Inside each plastic finger of a gripper, a link pulls on one pin while the finger hangs on another. We want a metal piece that carries this pull from pin to pin, so that the plastic doesn't.

From the 4 mm knuckle pin as datum, the 3 mm link pin lies 25 mm forward and 5 mm inward. Both are hardened dowel pins, m6. The finger must turn on the knuckle pin; the link turns on the other, which should stay put in your piece. The link runs back past the knuckle pin, so in a grasp it pulls the two pins toward each other. Two pieces work side by side, one on each face of the link, each in a slot 1.8 mm wide with 4.5 mm of room round the line between the pins. The pull is 930 N for the pair. Sweat can get in. With two fingers per gripper we need 96 a year.

Each piece takes half the pull, 465 N, over √(25² + 5²) = 25.5 mm between hole centres. A flat link does this, laser-cut from 1.5 mm stainless 304, which fits the slot with 0.3 mm to spare and doesn't rust.

The waist is 5.5 mm wide: 465 / (5.5 × 1.5) = 56 MPa. The link draws the pins together, so that is compression, and the small hole's wall bears the most: 465 / (3 × 1.5) = 103 MPa. When the fingers push outward, the load turns to tension. Then the tightest section is beside the small hole, where a 6.8 mm eye leaves 3.8 mm of metal and 82 MPa at the same force. Soft 304 yields above 200, so it needs no hardening. Nor does it buckle: hinged at both pins it would stand π² × 200,000 × (5.5 × 1.5³ / 12) / 25.5² = 4,700 N, and the waist yields before that, at 1,650 N. The large eye is 8.4 mm across and stays inside the slot.

Laser-cut holes are too rough for pins, so both are reamed in a jig. The knuckle hole is 4.03 mm and turns freely. The other is 2.99 mm, so the link pin is pressed in and can't wander. The piece is the same from both sides and fits either slot of either finger.

The model, in build123d:

```python
"""Finger brace. The knuckle pin's hole is at the origin; x runs to the link pin's hole, 11.3 degrees inward of forward."""

import math
from collections import namedtuple
from build123d import *

NZ = (0, 0, -1)
ADD = Mode.ADD
CUT = Mode.SUBTRACT
PITCH = {2: 0.4, 2.5: 0.45, 3: 0.5, 4: 0.7, 5: 0.8, 6: 1, 9: 0.75, 12: 1}
PIN_UNDER = 0.01  # a pressed pin's hole is reamed so much under size: a 3 mm m6 pin sits 0.012 to 0.018 tight
Bore = namedtuple("Bore", "at way d depth kind sink through", defaults=("drill", 0, True))


def facing(at, way):
    """The place of a screw, pin or insert that goes in at `at`, along `way`."""
    return Plane(Vector(at), z_dir=-Vector(way)).location


def outline(corners):
    """A face from corners (x, y) or (x, y, radius)."""
    points, path = [Vector(c[0], c[1]) for c in corners], []
    for k, (corner, p) in enumerate(zip(corners, points)):
        a, b = (points[k - 1] - p).normalized(), (points[(k + 1) % len(points)] - p).normalized()
        if len(corner) > 2:
            half = math.acos(a.dot(b)) / 2
            leg = corner[2] / math.tan(half)
            path.append((p + a * leg, p + (a + b).normalized() * corner[2] * (1 / math.sin(half) - 1), p + b * leg))
        else:
            path.append((p,))
    edges = [Edge.make_three_point_arc(*c) for c in path if len(c) > 1]
    edges += [Edge.make_line(path[k - 1][-1], c[0]) for k, c in enumerate(path) if (path[k - 1][-1] - c[0]).length > 1e-6]
    face = Face(Wire(edges))
    return face if face.normal_at().Z > 0 else -face


def spun(profile, place=Location(), mode=ADD):
    """Revolves corners (radius, z) about z."""
    revolve(place * (Plane.XZ * outline(profile)), Axis.Z.located(place), mode=mode)


def drilled_depth(hole):
    """How deep the drill's full diameter goes ahead of a tap or reamer in a blind hole."""
    return hole.depth + {"tap": 2 * PITCH.get(hole.d, 0), "ream": 0.8}.get(hole.kind, 0)


def drill(holes):
    for h in holes:
        r, lead = h.d / 2, (h.sink - h.d) / 2
        mouth = [(0, 0.3), (h.sink / 2 + 0.3, 0.3), (r, -lead)] if h.sink else [(0, 0.3), (r, 0.3)]
        end = h.depth + 0.3 * h.through
        core = (h.d - PITCH[h.d]) / 2 if h.kind == "tap" else r - 0.1
        deep = end if h.through else drilled_depth(h)
        floor = [(core, -end), (core, -deep)] if deep > end else []
        spun([*mouth, (r, -end), *floor, (0, -deep)], facing(h.at, h.way), CUT)


GUIDE = (25, -5)  # from the knuckle pin to the link pin: forward, and outward
BRACE_T = 1.5
BRACE_LENGTH = math.hypot(*GUIDE)
BRACE_HOLES = [Bore((x, 0, BRACE_T), NZ, d, BRACE_T, "ream") for x, d in ((0, 4.03), (BRACE_LENGTH, 3 - PIN_UNDER))]
length = BRACE_LENGTH
eyes = (4.2, 3.4)
waist = 5.5
thickness = BRACE_T
holes = BRACE_HOLES

with BuildPart() as link:
    with BuildSketch() as flat:
        Rectangle(length, waist, align=(Align.MIN, Align.CENTER))
        for x, r in zip((0, length), eyes):
            with Locations((x, 0)):
                Circle(r)
        fillet([v for v in flat.vertices() if abs(abs(v.Y) - waist / 2) < 1e-3], 5)
    extrude(amount=thickness)
    drill(holes)

result = link.part
```
